On a 12 kg camera helicopter, this part joins a landing-leg hoop to the deck above it. Take the axis of the hoop's level 12 mm tube as datum: a parallel 12 mm deck tube passes through the part 49 mm higher, and an M5 screw crosses that tube at right angles to pull a 12 mm peg against the part's end face, 12.5 mm from the tube's axis. A 15 x 30 mm box rail, square to both tubes, lies against the outer side with its middle 24 mm up and is held by two M3 screws 12 mm apart, while a separate cap, 25 x 12 mm, closes round the hoop from below with two M3 screws 17.4 mm apart. A hard landing puts about 120 N down through each part, and 240 are needed a year.

Two tubes, a rail and a peg meet here, so one solid piece has to hold them all in line. I mill it from 6061 bar: every outline and the two tube seats lie in one profile, 25 mm wide and 12 mm thick, cut in a single clamping.

The lower end is half a split clamp. It stops 0.5 mm short of the hoop's centre line, so that the cap can draw tight. Its M3 threads are 11 mm deep and keep 1.2 mm of metal beside the tube's seat. The deck tube slides through a 12.05 mm hole, and a 5.3 mm cross hole lets the M5 screw lock it.

The screws set the size, and load hardly matters. So an 11 mm hole between the rail's screws and the deck tube takes out 3 g: 120 N over the 14 x 12 mm left beside it is under 1 MPa.

The part in CadQuery (millimetres):

```python
"""Deck post."""

import cadquery as cq

SIDES = (1, -1)
SLIP = 0.05  # play of a running or sliding fit, on the diameter
CLEAR = {2.5: 2.7, 3: 3.2, 4: 4.3, 5: 5.3, 6: 6.4}  # clearance holes, ISO 273 fine
HOOP_Z = 360
TUBE_D = 12
CLAMP_W = 12
CLAMP_L = 25
CLAMP_BOLTS = 8.7
DECK_Z = 409
BOX_Z = 384
RAIL_BOLTS = 6


def hoop_seat(height, radius):
    """Half of a split clamp about the z axis, reaching to y = height; 1 mm is left between the halves to draw."""
    return (
        cq.Workplane("XY", origin=(0, 0.5, 0))
        .box(CLAMP_L, height - 0.5, CLAMP_W, centered=(True, False, True))
        .edges("|Z and <Y")
        .fillet(0.5)
        .edges("|Z and >Y")
        .fillet(radius)
        .cut(cq.Workplane("XY").circle(TUBE_D / 2).extrude(CLAMP_W / 2, both=True))
    )


def clamp_holes(d, depth):
    return (
        cq.Workplane("XZ", origin=(0, 0.5, 0))
        .pushPoints([(s * CLAMP_BOLTS, 0) for s in SIDES])
        .circle(d / 2)
        .extrude(-depth)
    )


up = DECK_Z - HOOP_Z
bores = (
    cq.Workplane("XY")
    .pushPoints([(0, up)])
    .circle((TUBE_D + SLIP) / 2)
    .pushPoints([(s * RAIL_BOLTS, BOX_Z - HOOP_Z) for s in SIDES])
    .circle(CLEAR[3] / 2)
    .pushPoints([(0, BOX_Z - HOOP_Z + 10)])
    .circle(11 / 2)
    .extrude(CLAMP_W / 2, both=True)
)
cross_hole = cq.Workplane("YZ", origin=(-CLAMP_L / 2, up, 0)).circle(CLEAR[5] / 2).extrude(CLAMP_L)

result = hoop_seat(up + 10, 3).cut(bores).cut(clamp_holes(3, 11)).cut(cross_hole)
```
